- The gripping end of one jaw on an underwater gripper; two per vehicle, 80 a year.
- Datum: the jaw's pivot pin, with the jaws part open. "Ahead" runs along the gripper, "out" away from its centre plane, which lies 9.5 mm inward of the pin.
- The tip joins two jaw plates, 5 mm thick, whose inner faces are 30 mm apart. Each plate has two 4.5 mm holes, 75 mm ahead and 12.5 mm out, and 63 mm ahead and 12 mm out. M4 screws stand 7 mm inside the plates.
- Shut, the jaw has turned 11.8° inward and the pin has moved 3.85 mm back. The two tips must then meet at their front edges.
- Squeeze: up to 225 N at the front edge.
- Room: 90 mm ahead, 25 mm out.
- Sea water; it grips rope, steel and stone.

To meet when the jaw has turned 11.8°, the front edge lies 7.5 mm out at 82 mm ahead. The gripping face slopes from there to 3.5 mm out at 56 mm ahead, or 8.7°. It therefore stands parallel to its partner on an object about 9 mm thick. Shut on nothing, the front edges touch first, so thin rope is still caught.

The tip is a solid block of 6061-T6, 30 mm wide, so it also spaces the plates and ties them into one stiff finger. It tapers from 17 mm deep at the back to 10 mm at the front, to reach into gaps. The faces are flat and milled, and the outer front edge is rounded to 2 mm.

Four M4 threads, two from each side, are 9 mm deep and do not meet. With 225 N at the edge, the front pair carries 225 × 19 / 12 = 356 N, about 180 N a screw. A worn tip comes off with those four screws.

The model, in FreeCAD:

```python
"""Jaw tip. x runs out from the gripper's centre plane, y ahead, z across the jaw from midway between its plates. The pivot pin stands at x = 9.5, y = 87."""

import FreeCAD as App
import Part
from FreeCAD import Vector

Z = Vector(0, 0, 1)
SIDES = (1, -1)  # the two faces that lie against the jaw plates
PITCH = {3: 0.5, 4: 0.7, 5: 0.8, 6: 1, 8: 1.25, 12: 1.75, 16: 2}  # ISO metric coarse


def pilot_of(d, deep):
    """Diameter and full depth of the drill that goes ahead of a tap."""
    return round(d - PITCH[d] + 0.01, 1), deep + 2 * PITCH[d]


JAW_HALF = 20
JAW_T = 5
JAW_TIP, JAW_GAP, TIP_BLOCK_Z = 169, 17, 143
TIP_OUTLINE = [(13, TIP_BLOCK_Z), (30, TIP_BLOCK_Z), (27, JAW_TIP, 2), (JAW_GAP, JAW_TIP)]
TIP_SCREWS = [(22, 162), (21.5, 150)]
TIP_HOLES = [(Vector(x, y, s * (JAW_HALF - JAW_T)), Z * -s, 4, 9) for x, y in TIP_SCREWS for s in SIDES]


def plate(corners, thick):
    """A plate midway about z = 0, with its corner radii."""
    points = [Vector(c[0], c[1], -thick / 2) for c in corners]
    solid = Part.Face(Part.makePolygon(points + points[:1])).extrude(Z * thick)
    for x, y, r in (c for c in corners if len(c) > 2):
        edges = [e for e in solid.Edges if e.CenterOfMass.distanceToPoint(Vector(x, y, 0)) < 1e-4]
        solid = solid.makeFillet(r, edges)
    return solid


def hole_shape(at, way, d, deep):
    """What the drill and tap take out."""
    core, full = pilot_of(d, deep)
    thread = Part.makeCylinder(d / 2, deep, at, way)
    drill = Part.makeCylinder(core / 2, full - deep, at + way * deep, way)
    point = Part.makeCone(core / 2, 0, 0.3 * core, at + way * full, way)
    return thread.multiFuse([drill, point])


thick = 2 * (JAW_HALF - JAW_T)

piece = plate(TIP_OUTLINE, thick)
for hole in TIP_HOLES:
    piece = piece.cut(hole_shape(*hole))

result = piece.removeSplitter()
Part.show(result)
```
